At each end of a pool cleaner's brush roller, a bearing is needed between the turning tube and a fixed plastic journal 24 mm across. The tube has a 36 mm bore, a 2 mm wall, and two opposite cross holes of 4.5 mm, centred 6.5 mm in from its end. The journal's running surface reaches from 8 mm inside the tube to 1.8 mm beyond it. Expect 200 rpm in gritty, chlorinated water, and 100 N for a moment if the full robot is set down on its brush. Fitting must need no tools, and there are 8,000 to make each year.

Water is the only lubricant here, so I use a plain bearing of acetal, which slides well on another plastic and does not rust.

The bore is 24.3 mm. That play lets fine grit wash through, where a close fit would jam. With about 7.6 mm of bearing length, 100 N gives 100 / (24 x 7.6) = 0.55 MPa, which is light for acetal.

An outer skirt fits the tube's bore with a slight press, and a 1.5 mm flange stops against the tube's end. Skirt and bearing are separate rings of about 2 mm, joined at the flange, so no thick wall sinks and pulls the bore out of round.

Two arms are cut free in the skirt, each with a 0.6 mm barb that snaps into a cross hole. That keeps the ring in place and makes it turn with the tube. Two small slides in the mould form the barbs.

The part in build123d (millimetres):

```python
"""Roller ring. The plain bearing in each end of the tube. Two arms of its skirt snap into the tube's cross holes.

z runs along the tube's axis from the middle of its length; the tube's end, where the flange stops, is at z = 199."""

import math
from build123d import *

DRAFT = 1.0
TUBE_D = 40
TUBE_WALL = 2
TUBE_L = 398
BARB_Y = (191, 194)
BARB_H = 0.6
BARB_W = 3
JOURNAL_D = 24
RING_START_Y = BARB_Y[0]


def lean(height, draft=DRAFT):
    return abs(height) * math.tan(math.radians(draft))


def outline(corners, inset=0.0, z=0.0, plane=Plane.XY):
    """A face through corners (x, y) or (x, y, radius), moved inward by inset, at height z over the plane."""
    points = [Vector(c[0], c[1]) for c in corners]
    sense = math.copysign(1, sum(a.cross(b).Z for a, b in zip(points, points[1:] + points[:1])))
    bends = []
    for k, corner in enumerate(corners):
        a, b = (points[k] - points[k - 1]).normalized(), (points[(k + 1) % len(points)] - points[k]).normalized()
        turn = sense * math.atan2(a.cross(b).Z, a.dot(b))
        inward, convex = Vector(-a.Y - b.Y, a.X + b.X).normalized() * sense, math.copysign(1, turn)
        tip = points[k] + inward * (inset / math.cos(turn / 2)) + Vector(0, 0, z)
        radius = max(corner[2] - inset * convex, 0.3) if len(corner) > 2 and corner[2] else 0
        run = radius * math.tan(abs(turn) / 2)
        bends.append((tip - a * run, tip + inward * (convex * radius * (1 / math.cos(turn / 2) - 1)), tip + b * run))
    edges = []
    for bend, following in zip(bends, bends[1:] + bends[:1]):
        if (bend[0] - bend[2]).length > 1e-6:
            edges.append(Edge.make_three_point_arc(*bend))
        if (bend[2] - following[0]).length > 1e-6:
            edges.append(Edge.make_line(bend[2], following[0]))
    return Face(Wire(edges)).moved(plane.location)


def rectangle(x0, x1, y0, y1, radius=0):
    return [(x0, y0, radius), (x1, y0, radius), (x1, y1, radius), (x0, y1, radius)]


def drafted(corners, z0, z1, draft=DRAFT, inset=0.0, plane=Plane.XY):
    """A prism from z0 to z1 that narrows by its draft on the way (it widens if the draft is negative)."""
    return Solid.make_loft([outline(corners, inset, z0, plane).outer_wire(), outline(corners, inset + lean(z1 - z0, draft), z1, plane).outer_wire()], ruled=True)


def across(corners, y0=-300, y1=300):
    """A side view (x, z), extruded from y0 to y1."""
    return Solid.extrude(outline(corners, 0, -y0, Plane.XZ), (0, y1 - y0, 0))


def section(corners):
    """A half section (radius, z), to revolve about Z."""
    return outline(corners, plane=Plane.XZ)


TUBE_BORE_R, RING_FLANGE_R = TUBE_D / 2 - TUBE_WALL, TUBE_D / 2 - 0.6

a, b, r, bore = RING_START_Y, TUBE_L / 2, TUBE_BORE_R + 0.04, JOURNAL_D / 2 + 0.15
tip, catch, half = *BARB_Y, BARB_W / 2
arm = [(r - 1.4, tip), (r - 0.4, tip), (r + BARB_H, catch - 0.6), (r + BARB_H, catch), (r - 0.1, catch), (r - 0.1, b), (r - 1.5, b)]
with BuildPart() as ring:
    revolve(section([(bore + 0.4, a), (bore + 2, a), (bore + 2.1, b - 0.5), (r - 2.1, b - 0.5), (r - 2, a), (r - 0.4, a), (r, a + 0.8), (r, b), (RING_FLANGE_R, b), (RING_FLANGE_R, b + 1.5), (bore + 0.3, b + 1.5), (bore, b + 0.6), (bore, a + 1)]), Axis.Z)
    with PolarLocations(0, 2):
        add(drafted(rectangle(r - 3, r + 2, -half - 1.4, half + 1.4), a, b), mode=Mode.SUBTRACT)
        add(across(arm, -half, half))

result = ring.part
```
